Please design the lower of two flat frame plates for a tethered six-rotor aircraft. Origin at its centre, x sideways, y aft, mm.

- Arm sockets above, M4: roots (±162,0) heading outward, (±131,±140) heading 64° off x; holes 30 and 44 inboard, ±18.5 across.
- Leg mounts below, two M4 18 apart, square to the leg's heading: (±97,-83.8) at 41° off x, (±97.6,83.1) at 45°.
- Payload studs, M4: (±32,-91), (±26,-155). Tether post, M6: (68,66).
- Hung units, M3: (±89,-21), (±89,33), (86,25), (86,-13), (68,-123), (36,28), (-36,-8), (±33,88), (-74,±31).
- Pressed M3 standoffs: (±120,±40), (±45,-68), (±45,-178), (±56,95), (±56,170), (±66,±22), (±72,151).
- Passages: connector 54×14 (0,88); 10 mm posts (±9,10); plug 11×18 (-54,22); leads (±16,-64), (-5,63).

One leg can bring 23 N m, each arm 630 N in plane. Dry inside. 80 a year.

The leg's 23 N m sets the thickness. Spread over about 100 mm of width, it bends a 2.5 mm plate at 6 × 23,000 / (100 × 2.5²) = 220 MPa. That is under half the yield of 7075-T6, while 6061 would have little left.

Everything is flat, so the outline, screw holes and windows are cut by laser in one go. The 4.2 mm standoff holes are drilled in a jig afterwards, because a pressed standoff needs a round hole of close size. The standoffs must be of the hardened kind, since 7075-T6 is too hard for ordinary ones to bite. Then the plate is anodised.

The outline runs from arm to arm, 52 mm wide at each socket, with a tongue forward for the payload and one aft for the rear fixings. Its corners are rounded by 4 mm. Round and slot-shaped windows take out weight between the fixings without sharp corners. One of them, 48 mm across, also passes the two posts, and the slots at y -60 and y 60 pass the leads. The connector's opening is 55 × 15 mm, which leaves 0.5 mm all round.

CAD program (CadQuery, mm):

```python
"""Lower plate."""

import math
import cadquery as cq

CLEAR = {2: 2.4, 2.5: 2.9, 3: 3.4, 4: 4.5, 6: 6.6}  # ISO 273 medium
LOWER_PLATE_Z = 328.5
LOWER_PLATE_T = 2.5  # it takes the legs' bending
BALL_Y = -123
SIDE_ROOT_X = 162
CORNER_ROOT_X, CORNER_ROOT_Y, CORNER_HEADING = 131, 140, 64
ARMS = [  # root x, root y, heading
    (CORNER_ROOT_X, -CORNER_ROOT_Y, -CORNER_HEADING),
    (SIDE_ROOT_X, 0, 0),
    (CORNER_ROOT_X, CORNER_ROOT_Y, CORNER_HEADING),
    (-CORNER_ROOT_X, CORNER_ROOT_Y, 180 - CORNER_HEADING),
    (-SIDE_ROOT_X, 0, 180),
    (-CORNER_ROOT_X, -CORNER_ROOT_Y, CORNER_HEADING - 180),
]
SOCKET_SCREWS_X = (-30, -44)
SOCKET_SCREWS_Y = 18.5
LEG_X, LEG_Y, LEG_SPLAY, LEG_HEADINGS = 106.5, 92, 25, (41, 45)  # front, rear
LEG_LENGTH = 324
LEG_SCREW_Y = 9
FOOT_TIP_R = 8
LEG_Z = FOOT_TIP_R + LEG_LENGTH * math.cos(math.radians(LEG_SPLAY))
LEG_MOUNT_L = (LOWER_PLATE_Z - LEG_Z) / math.cos(math.radians(LEG_SPLAY))
PLATE_EDGE, PLATE_ROOT_HALF_W, PLATE_WAIST, PLATE_R = -21.5, 26, [(130, 40), (134, 84)], 4
NOSE_PLATE, TAIL_PLATE = [(54, -185), (62, -146)], [(86, 140), (80, 170), (50, 197)]
STANDOFF_HOLE_D = 4.2
BELLY_SCREWS = [(x, y) for x in (120, -120) for y in (40, -40)]
POD_PORT_Y, POD_PORT, POD_PORT_SCREW_X = 88, (54, 14), 33  # the pod's blind-mate connector
ANCHOR_XY = (68, 66)
PDB_SCREWS = [(x, y) for x in (66, -66) for y in (22, -22)]
PDB_BRAKE, BRAKE_WINDOW = (-54, 22), (20, 13)  # an upright XT60 under the board
BRAKE_X = -74
BRAKE_SCREWS = [(0, 31), (0, -31)]
CHARGER_Y = 10
CHARGER_SCREWS = [(36, 18), (-36, -18)]
CHUTE_Y = 151
CHUTE_SIZE = (130, 96, 32)
LOWER_WINDOWS = [
    ((0, -60), 64, 30), ((0, 60), 96, 26), ((0, CHUTE_Y), 84, 56), ((0, CHARGER_Y), 48, 48), ((0, -165), 28, 28), ((0, BALL_Y), 46, 46),
    *(((side * 60, -46), 22, 22) for side in (1, -1)),
]
BOX_SCREWS = [(x, y) for x in (89, -89) for y in (-21, 33)]
BRIDGE_SCREWS = [(86, 25), (86, -13)]
POD_Y = 132
POD_SCREWS, COWL_SCREWS = ([(x, y) for x in (56, -56)] for y in (-37, 38))
FAIRING_SCREWS = [(x, y) for x in (45, -45) for y in (55, -55)]
STUDS = [(32, 32), (-32, 32), (26, -32), (-26, -32)]  # uneven, so that the payload's own plate fits one way only
LOCK_X = 68


def moved(points, x, y):
    return [(u + x, v + y) for u, v in points]


def within(frames, points):
    """Each of the points in each of the frames (x, y, heading)."""
    places = []
    for x, y, heading in frames:
        c, s = math.cos(math.radians(heading)), math.sin(math.radians(heading))
        places += [(x + c * u - s * v, y + s * u + c * v) for u, v in points]
    return places


LEG_CORNERS = [(1, -1), (1, 1), (-1, 1), (-1, -1)]
LEGS = [
    (x * LEG_X, y * LEG_Y, y * (90 + x * (LEG_HEADINGS[y > 0] - 90)))
    for x, y in LEG_CORNERS
]
SOCKET_SCREWS = [(x, y) for x in SOCKET_SCREWS_X for y in (SOCKET_SCREWS_Y, -SOCKET_SCREWS_Y)]
CHUTE_SCREWS = [(side * (CHUTE_SIZE[0] / 2 + 7), 0) for side in (1, -1)]
HANGER_SCREWS = [*BELLY_SCREWS, *moved(FAIRING_SCREWS, 0, BALL_Y), *moved([*POD_SCREWS, *COWL_SCREWS], 0, POD_Y)]
POD_PORT_SCREWS = [(side * POD_PORT_SCREW_X, 0) for side in (1, -1)]
UNDERSLUNG_SCREWS = [
    *BOX_SCREWS, *BRIDGE_SCREWS, (LOCK_X, BALL_Y), *moved(CHARGER_SCREWS, 0, CHARGER_Y), *moved(POD_PORT_SCREWS, 0, POD_PORT_Y), *moved(BRAKE_SCREWS, BRAKE_X, 0),
]
MOUNT_SCREWS = [(-LEG_MOUNT_L * math.sin(math.radians(LEG_SPLAY)), way * LEG_SCREW_Y) for way in (1, -1)]


def both_sides(points):
    return [*points, *((-x, y) for x, y in points[::-1])]


def plate_side():
    """The frame plates' edge on the +X side, from the front arm to the rear one."""
    roots = [within([arm], [(PLATE_EDGE, way * PLATE_ROOT_HALF_W) for way in (-1, 1)]) for arm in ARMS[:3]]
    return [*roots[0], *((x, -y) for x, y in PLATE_WAIST[::-1]), *roots[1], *PLATE_WAIST, *roots[2]]


FRAME_SCREWS = within(ARMS, SOCKET_SCREWS)
STANDOFF_HOLES = [*HANGER_SCREWS, *PDB_SCREWS, *moved(CHUTE_SCREWS, 0, CHUTE_Y)]

plate = (
    cq.Workplane("XY")
    .polyline(both_sides([*NOSE_PLATE, *plate_side(), *TAIL_PLATE]))
    .close()
    .extrude(LOWER_PLATE_T)
    .edges("|Z")
    .fillet(PLATE_R)
)

for points, d in [
    ([*FRAME_SCREWS, *within(LEGS, MOUNT_SCREWS), *moved(STUDS, 0, BALL_Y)], CLEAR[4]),
    (UNDERSLUNG_SCREWS, CLEAR[3]),
    ([ANCHOR_XY], CLEAR[6]),
    (STANDOFF_HOLES, STANDOFF_HOLE_D),
]:
    plate = plate.pushPoints(points).circle(d / 2).cutThruAll()

for centre, length, width in [((0, POD_PORT_Y), *(size + 1 for size in POD_PORT)), *LOWER_WINDOWS]:
    window = plate.pushPoints([centre])
    if length > width:
        plate = window.slot2D(length, width).cutThruAll()
    else:
        plate = window.circle(width / 2).cutThruAll()

brake_window = (
    cq.Workplane("XY", origin=(*PDB_BRAKE, 0))
    .rect(BRAKE_WINDOW[1], BRAKE_WINDOW[0])
    .extrude(LOWER_PLATE_T)
    .edges("|Z")
    .fillet(2)
)

result = plate.cut(brake_window)
```
